A floating toy fish steers by its tail, which a child sets by hand at least 60° to either side and which then stays put. It drops into a sprung socket with a 4.2 mm bore, 6 mm deep and 7 mm across outside, whose axis stands 3 mm behind the stern; below the socket's top, the water's surface is at 29 mm and the keel at 43 mm, and 78 mm is free aft of the axis. Water forces are slight, fitting must take no more than 20 N, and we need 100,000 a year for use in sun and fresh water.

To steer, the blade has to reach the water, so it hangs 42 mm below the socket's top, just short of the keel. That puts 13 mm in the water, a wedge of about 13 × 44 / 2 = 290 mm². Above the socket it rises 37 mm as the fish's fin, and it reaches 58 mm aft.

A 4.4 mm pin, 5.5 mm long, is squeezed by the 4.2 mm socket, and that friction holds the setting. The blade's front edge runs 3.9 mm behind the pin's axis and so passes the socket with 0.4 mm to spare.

The tail is one ABS moulding, parted through the middle of its 1.6 mm blade, with rounded edges for small hands. Pin and knuckle would be thick lumps beside that blade, so a 2 mm core runs up through both and leaves 1.2 mm of wall in the pin.

CAD program (CadQuery, mm):

```python
"""Tail. Origin on the pin's axis, under the knuckle; the blade points along +y."""

import cadquery as cq

DRAFT = 0.6
LEAD_IN = 0.3
EDGE_R = 0.5
TAIL_T, TAIL_PIN_D, TAIL_PIN_L, KNUCKLE_D, KNUCKLE_H = 1.6, 4.4, 5.5, 6.2, 10
TAIL_FRONT = 3.9
TAIL_CORE_D = 2  # cores out pin and knuckle
TAIL_CORNERS = [(TAIL_FRONT, -43, 3), (62, -26, 5), (35, 5, 9), (52, 47, 4.5)]  # aft, up, radius; the blade reaches down to the keel
KNUCKLE_R = 2.5

outline = cq.Sketch().polygon(
    [(TAIL_FRONT, 1.5), *(c[:2] for c in TAIL_CORNERS), (1.5, KNUCKLE_H - 3), (1.5, 1.5), (TAIL_FRONT, 1.5)]
)
for y, z, r in TAIL_CORNERS:
    outline = outline.reset().vertices(cq.selectors.NearestToPointSelector((y, z, 0))).fillet(r)
outline.reset()

blade = (
    cq.Workplane("YZ")
    .placeSketch(outline)
    .extrude(TAIL_T / 2, both=True)
    .faces("|X")
    .edges()
    .fillet(EDGE_R)
)

pin = TAIL_PIN_D / 2
knuckle = (
    cq.Workplane("YZ")
    .moveTo(0, -TAIL_PIN_L)
    .lineTo(pin - LEAD_IN, -TAIL_PIN_L)
    .lineTo(pin, LEAD_IN - TAIL_PIN_L)
    .lineTo(pin, 0)
    .lineTo(KNUCKLE_D / 2, 0)
    .lineTo(KNUCKLE_D / 2, KNUCKLE_H - KNUCKLE_R)
    .tangentArcPoint((-KNUCKLE_R, KNUCKLE_R))
    .lineTo(0, KNUCKLE_H)
    .close()
    .revolve(360, (0, 0), (0, 1))
)

core = (
    cq.Workplane("XY", origin=(0, 0, -TAIL_PIN_L))
    .circle(TAIL_CORE_D / 2)
    .extrude(TAIL_PIN_L + KNUCKLE_H - 2.5, taper=DRAFT)
)

result = blade.union(knuckle).cut(core)
```
